- Finishes the two flanges of a small cover in a stamping die, from 45° to upright.
- The cover: 0.4 mm mild steel, 75 mm long across the strip (x) and 27 mm wide over its flanges, which stand 3.2 mm high. They must be within 1° of square.
- Datum: station centre, on the die face. A pad 26.2 mm wide presses the cover down to that face.
- The strip travels 4 mm above the face. Covers follow each other every 35.5 mm along y, and a flat blank is 32 mm wide.
- Seat: a window 76.01 × 39.01 mm with R1 corners, 25 mm deep, open along one long side to the next insert, on a backing plate. M5 screws come up through the backing at x ±22 and reach 10.5 mm into the window.
- Two sprung 6 mm pins at x ±9 push the bent cover out.
- Load: allow 2 kN sideways on each flange's side; all the die's bends take an estimated 4 kN, to be tested.
- 120 strokes a minute, oiled strip; 12 a year.

Two upright ribs wipe the flanges up as the pad pushes the cover between them. The insert is D2, milled, hardened, wire-cut and ground, with polished ribs because the flanges slide over them.

- **Gap:** 27 mm. With the 26.2 mm pad it leaves 0.4 mm a side, exactly one strip thickness.
- **Rib height:** 3.2 mm, the full flange. The strip travels 4 mm up and clears the ribs by 0.8 mm.
- **Rib edge:** R 0.8, twice the strip's thickness, so the flange slides over a curve.
- **Rib width:** 4 mm. A side load of 2 kN at the top gives 2,000 × 3.2 / (76 × 4² / 6) = 32 N/mm² at the root.
- **Body:** 76 × 39 mm with R1 corners, 0.005 mm a side in its window. The floor is level with the die face.
- **Holes:** 6.04 mm for the ejector pins. The M5 threads are blind from below, so the floor stays whole above them.

The ribs don't overbend, so springback must be checked on first covers.

CAD program (CadQuery, mm):

```python
"""Bend insert. Its underside is at z = 0, and the die face, the brief's datum, at z = DIE_T."""

import cadquery as cq

STRIP_T = 0.4
COVER_L = 75
COVER_W = 27
FLANGE_H = 3.2
SLIDE_PLAY = 0.02

DIE_T = 25
SCREW = {5: (0.8, 5.5, 9.5, 5.5)}
CORE = {5: 4.2}
TAP_DEPTH = {5: 13}
BEND_INSERT = (COVER_L + 1, 39)
INSERT_R = 1
RIB_OUT, RIB_R = 17.5, 2 * STRIP_T  # the flanges slide over a polished radius
INSERT_TAPS = [(-22, 0), (22, 0)]
EJECTOR_D = 6
EJECTOR_HOLES = [(-9, 0), (9, 0)]


def tapped(body, points, m):
    """Blind threads from the bottom face; the core hole goes three pitches deeper."""
    depth = TAP_DEPTH[m]
    return (
        body.faces("<Z").workplane(origin=(0, 0, 0))
        .pushPoints(points).hole(m, depth)
        .pushPoints(points).hole(CORE[m], depth + 3 * SCREW[m][0])
    )


# one of the two ribs that wipe the flanges up
rib = (
    cq.Workplane("XY")
    .box(BEND_INSERT[0], RIB_OUT - COVER_W / 2, FLANGE_H, centered=(True, False, False))
    .edges("<Y and >Z").fillet(RIB_R)
    .translate((0, COVER_W / 2, DIE_T))
)

part = (
    cq.Workplane("XY")
    .box(*BEND_INSERT, DIE_T, centered=(True, True, False))
    .edges("|Z").fillet(INSERT_R)
    .union(rib)
    .union(rib.mirror("XZ"))
)
part = (
    part.faces("<Z").workplane(origin=(0, 0, 0))
    .pushPoints(EJECTOR_HOLES).hole(EJECTOR_D + 2 * SLIDE_PLAY)
)

result = tapped(part, INSERT_TAPS, 5)
```
